Each of the four spindles on a carving machine needs a holder on a common crossbar. The operator must be able to slide a spindle up or down, to bring all cutter tips to one height, and lock it again with hand tools.

- Spindle: a plain cylinder 80 mm in diameter and 213 mm long, 5.3 kg, upright. Its axis is 58 mm in front of the crossbar's face.
- Crossbar: 122 mm high, with two level T-slots 70 mm apart for M8 slot nuts. The upper slot is 107 mm above the holder's lower end, the lower one 37 mm.
- Spindles stand 250 mm apart, and screws must be reached from the front.
- The cutter meets 50 N in any direction, 165 mm below the holder.
- The spindle's thin jacket must not be dented.
- 400 a year, in wood dust.

To hold a thin jacket without marking it, the grip should go right round and be long. So this is a slit ring 120 mm high, bored 80 mm H7. At mid-height the cutter's 50 N acts with a lever of 225 mm, about 11 N m, which the long bore spreads.

The section is the same all the way up, so it is extruded in 6063 and sawn, which at 400 a year beats milling each one from a block. The extrusion leaves 0.8 mm a side in the bore for the finishing cut.

The ring's wall is 8 mm. At one side it runs into an ear with a 2 mm slit. Three M6 positions close the slit from the front, 40 mm apart; the middle one suits a hand lever.

A foot 150 mm wide and 14 mm thick takes four M8 screws, 132 mm apart, clear of the ear. The slit is cut last, so the ring can't spring open while it is bored.

The part in OpenSCAD (millimetres):

```openscad
// Spindle clamp.

$fn = 192;
eps = 0.01;

PITCH = [[3, 0.5], [4, 0.7], [5, 0.8], [6, 1], [8, 1.25], [10, 1.5], [12, 1.75], [20, 2.5]];
TAP_DRILL = [[3, 2.5], [4, 3.3], [5, 4.2], [6, 5], [8, 6.8], [10, 8.5], [12, 10.2], [20, 17.5]];
CLEARANCE = [[3, 3.4], [4, 4.5], [5, 5.5], [6, 6.6], [8, 9], [10, 11]];
DRILL_POINT = 0.3;  // height of a 118 degree point, in diameters

REAR = [-90, 0, 0];
FRONT = [90, 0, 0];

function row(count, pitch) = [for (k = [0 : count - 1]) (k - (count - 1) / 2) * pitch];

SLIDE_Z = 831;
BAR = [1160, 50, 122];
BAR_SLOTS = row(2, 70);
BAR_Z = SLIDE_Z + BAR[2] / 2;
SPINDLE_D = 80;
CLAMP_W = 150;
CLAMP_H = 120;
CLAMP_BACK = 58;
CLAMP_FOOT = 14;
CLAMP_R = 48;
CLAMP_EAR = [57, -22];
CLAMP_SLIT = 2;
CLAMP_Z = 820;
CLAMP_FEET = [for (x = row(2, 132), z = BAR_SLOTS) [x, CLAMP_BACK, BAR_Z - CLAMP_Z + z]];
PINCH_SPOTS = [for (z = row(3, 40)) [49, CLAMP_EAR[1], CLAMP_H / 2 + z]];

// Hole tools go down from z = 0.
module tapped(size, thread_depth) {
    d = lookup(size, TAP_DRILL);
    depth = thread_depth + 2.5 * lookup(size, PITCH);
    rotate_extrude()
        polygon([
            [0, eps], [size / 2, eps], [size / 2, -thread_depth], [d / 2, -thread_depth],
            [d / 2, -depth], [0, -depth - DRILL_POINT * d]
        ]);
}

module passing(size, depth) {
    translate([0, 0, -depth - eps])
        cylinder(h = depth + 2 * eps, d = lookup(size, CLEARANCE));
}

module drill(spots, out) {
    for (spot = spots)
        translate(spot) rotate(out) children();
}

// A seat with a lead-in.
module bore(d, depth, lead = 0.5) {
    rotate_extrude()
        polygon([
            [0, eps], [d / 2 + lead + eps, eps], [d / 2, -lead],
            [d / 2, -depth - eps], [0, -depth - eps]
        ]);
}

// One outline, its corners rounded.
module outlined(points, radius) {
    offset(r = radius) offset(delta = -radius)
        offset(r = -radius) offset(delta = radius)
            polygon(points);
}

// As extruded, with stock in the bore.
module clamp_section() {
    foot = CLAMP_BACK - CLAMP_FOOT;
    difference() {
        union() {
            outlined([
                [0, CLAMP_EAR[1]], CLAMP_EAR, [CLAMP_EAR[0], foot],
                [CLAMP_W / 2, foot], [CLAMP_W / 2, CLAMP_BACK], [-CLAMP_W / 2, CLAMP_BACK],
                [-CLAMP_W / 2, foot], [4 - CLAMP_R, foot], [4 - CLAMP_R, 0]
            ], 2);
            circle(CLAMP_R);
        }
        circle(SPINDLE_D / 2 - 0.8);
    }
}

module clamp() {
    difference() {
        linear_extrude(CLAMP_H) clamp_section();
        translate([0, 0, CLAMP_H]) bore(SPINDLE_D, CLAMP_H);
        translate([0, -CLAMP_SLIT / 2, -eps])
            cube([CLAMP_EAR[0] + eps, CLAMP_SLIT, CLAMP_H + 2 * eps]);
        drill(CLAMP_FEET, REAR) passing(8, CLAMP_FOOT);
        drill(PINCH_SPOTS, FRONT) {
            tapped(6, 37);
            passing(6, -CLAMP_EAR[1] - CLAMP_SLIT / 2);
        }
    }
}

clamp();
```
